We need 60 a year of the part that ties the rear of an aiming head to its height stud, in clean-room air. Datum is the rear face of the keeper bar (x = 0, x forward) at the levelling plate's top (z = 0). The keeper's top is at z = 25.4, with M6 threads at (6.4, ±20.6) from above and at y = ±28.6, z = 9.5 from behind. The 10 mm stud stands at x = -12, y = 0 and slides in a bought bush of 12 mm outside diameter and 15 mm length. Around it a thrust bearing, 28 mm across and 9 mm high, must end at z = 38 under the height nut; a collar with an 8 mm long M33 x 1.5 spigot closes the well, its shoulder at z = 41.3. The stud's pull puts 0.9 kN down through the bearing, 1.35 kN at overload. Keep above z = -3, where the ball retainer is.

The pull acts 12 mm behind the keeper, so the block should hook over the keeper as well as bolt to its back. That gives an L section, 82.6 mm wide and 41.3 mm high, reaching 31.8 mm back and 20.6 mm over the keeper. It is milled from 6061-T6 bar, tumbled and black anodised.

The bearing floor lies at z = 29, which puts the bearing's top at 38. The well is 31.5 mm across, the core of the M33 thread, and is threaded 9.5 mm deep for the collar. A 12 mm bore below it takes the guide bush and stays unanodised for the press fit.

Two M6 screws from behind resist the prying, with their heads sunk 13.8 mm. Two countersunk screws from above tie the overhang down; their heads lie flush, 1.9 mm clear of a 38 mm collar.

The part in build123d (millimetres):

```python
"""Rear block. x = 0 is the face against the keeper."""

from build123d import *

M5 = 5
M6 = 6
M8 = 8
M10 = 10
PITCH = 1.5
CLEAR = {M5: 5.5, M6: 6.6, M8: 9, M10: 10.5}
CBORE = {M5: 10, M6: 11, M8: 14}
CSK = {M6: 13.5, M8: 18}  # countersinks
KEEPER_H = 25.4
BLOCK_W, BLOCK_H, BLOCK_BACK, BLOCK_OVER, BLOCK_CHAMFER = 82.6, 41.3, 31.8, 20.6, 3.2
BLOCK_TOP_X, BLOCK_TOP_Y = 6.4, 20.6  # countersunk screws
BLOCK_REAR_Y, BLOCK_REAR_Z, BLOCK_REAR_SEAT = 28.6, 9.5, 18  # screws from behind
STUD_BACK = 12  # behind the levelling plate
LINING_D = 12
WELL_Z = 29  # floor of the block's well
M33 = 33
WELL_THREAD = 9.5


def both(x, y):
    """A pair of places either side of the middle plane."""
    return [(x, -y), (x, y)]


def on(z, places):
    return [(x, y, z) for x, y in places]


def facing(origin, outward):
    return Plane(origin, z_dir=outward).location


with BuildPart() as block:
    with BuildSketch(Plane.XZ):
        Polygon((-BLOCK_BACK, 0), (0, 0), (0, KEEPER_H), (BLOCK_OVER, KEEPER_H), (BLOCK_OVER, BLOCK_H), (-BLOCK_BACK, BLOCK_H), align=None)
    extrude(amount=BLOCK_W / 2, both=True)
    chamfer(block.edges().filter_by(Axis.X).group_by(Axis.Z)[-1], BLOCK_CHAMFER)
    with Locations((-STUD_BACK, 0, BLOCK_H)):
        CounterBoreHole(LINING_D / 2, (M33 - PITCH) / 2, BLOCK_H - WELL_Z)
        Hole(M33 / 2, WELL_THREAD)
    with Locations(*on(BLOCK_H, both(BLOCK_TOP_X, BLOCK_TOP_Y))):
        CounterSinkHole(CLEAR[M6] / 2, CSK[M6] / 2, counter_sink_angle=90)
    with Locations(*[facing((x, y, BLOCK_REAR_Z), (-1, 0, 0)) for x, y in both(-BLOCK_BACK, BLOCK_REAR_Y)]):
        CounterBoreHole(CLEAR[M6] / 2, CBORE[M6] / 2, BLOCK_BACK - BLOCK_REAR_SEAT)

result = block.part
```
